An underwater arm turns on an upright post. On the post sits an aluminium foot, and a plate on each flank of it carries the arm's shoulder. This is the port plate, 240 a year.

In the arm's plane, x aft of the post's axis and z up from the foot's underside, in mm:

- The foot's flank runs from x -33 to 38 and z 0 to 22. It can be drilled and tapped.
- The shoulder pin is at (29, 132) and the lifting cylinder's pin at (-42, 30). Both have 8 mm ends and are clamped by end screws.
- A knock can load the shoulder with 126 N m and the cylinder's pin with 1,080 N, shared by the two plates.
- The pins must stay in line with those holes in the opposite plate.
- Hoses sweep past outside, so nothing may stick out at the foot. Sea water.

The moment decides the joint at the foot. Half of 126 N m on two dowels 57 mm apart is 1,100 N each. In a 6 mm hole through 4 mm of plate that is 46 MPa on the hole's wall: easy for stainless steel 316, and far kinder than leaving it to screw friction.

The dowels stand 7 mm from the foot's ends, which leaves 4 mm of metal outside each. Their holes are reamed last, through plate and foot together, because two separately drilled pitches would not agree closely enough for tight dowels. Meanwhile straight 8 mm rods through the pivot holes of both plates keep these in line, for the screws' 4.5 mm holes alone would let a plate tilt. Two countersunk M4 between them only clamp, and lie flush.

The outline is cut by laser: a 14 mm radius round the shoulder pin, 13 round the cylinder's pin, and a straight back edge down to the foot. A triangular window takes out metal between the load paths, and leaves a strip 24 mm wide under the shoulder. The two pivot holes are reamed to 8 mm.

CAD program (build123d, mm):

```python
"""Cheek. x is aft of the post's axis, and y is up, with the foot's underside at y = 229. z = 0 lies on the foot's flank, and z = 4 is the outer face."""

import math
from build123d import *

X = Vector(1, 0, 0)
Z = Vector(0, 0, 1)
DOWN = (Align.CENTER, Align.CENTER, Align.MAX)
CLEAR = {3: 3.4, 4: 4.5, 5: 5.5, 6: 6.6, 8: 9, 14: 15}


def at(point, way=Z, x=None):
    """A place whose z points along way. A screw set there goes in against way."""
    return Plane(origin=point, x_dir=x, z_dir=way).location


def polar(radius, angle):
    return Vector(radius * math.cos(math.radians(angle)), radius * math.sin(math.radians(angle)))


TURRET_Z = 229
TURRET_HIGH = 22
PLATE_T = 4
SHOULDER, LIFT_BASE = Vector(29, 361), Vector(-42, 259)
CHEEK_BOLTS, CHEEK_PINS = ([(x, TURRET_Z + TURRET_HIGH / 2) for x in xs] for xs in ((-14, 19), (-26, 31)))  # flush and painted over
CHEEK_DOWEL = (6, 16)  # two a side carry the arm's moment, 1,100 N each in a knock; their holes are reamed through cheek and foot together
BOOM_END = 14
PIN_END = 8


def drill(places, d, depth):
    with Locations(*places):
        Cylinder(d / 2, depth, align=DOWN, mode=Mode.SUBTRACT)


def sink(places, d, depth):
    """A clearance hole, countersunk for ISO 10642."""
    drill(places, CLEAR[d], depth)
    with Locations(*places):
        Cone(d / 2, 1.12 * d, 0.62 * d, align=DOWN, mode=Mode.SUBTRACT)


def outline(corners, radius=0):
    with BuildSketch() as shape:
        with BuildLine():
            Polyline([tuple(c) for c in corners], close=True)
        make_face()
        if radius:
            fillet(shape.vertices(), radius)
    face = shape.face()
    return face if face.normal_at().Z > 0 else -face


side = -1

back, nose = SHOULDER.X + BOOM_END, 13
with BuildPart() as p:
    with BuildSketch():
        with BuildLine():
            Polyline(SHOULDER + X * BOOM_END, (back, TURRET_Z), (-34, TURRET_Z), LIFT_BASE + polar(nose, 225))
            ThreePointArc([LIFT_BASE + polar(nose, a) for a in (225, 175, 125)])
            ThreePointArc(LIFT_BASE + polar(nose, 125), (-4, 314), SHOULDER + polar(BOOM_END, 165))
            ThreePointArc([SHOULDER + polar(BOOM_END, a) for a in (165, 90, 0)])
        make_face()
        add(outline([(-30, 260), (19, 260), (19, 316)], 2), mode=Mode.SUBTRACT)
    extrude(amount=PLATE_T)
    drill([Pos(c.X, c.Y, PLATE_T) for c in (SHOULDER, LIFT_BASE)], PIN_END, PLATE_T)
    drill([Pos(x, z, PLATE_T) for x, z in CHEEK_PINS], CHEEK_DOWEL[0], PLATE_T)
    sink([at((x, z, PLATE_T * (side < 0)), -side * Z) for x, z in CHEEK_BOLTS], 4, PLATE_T)

result = p.part
```
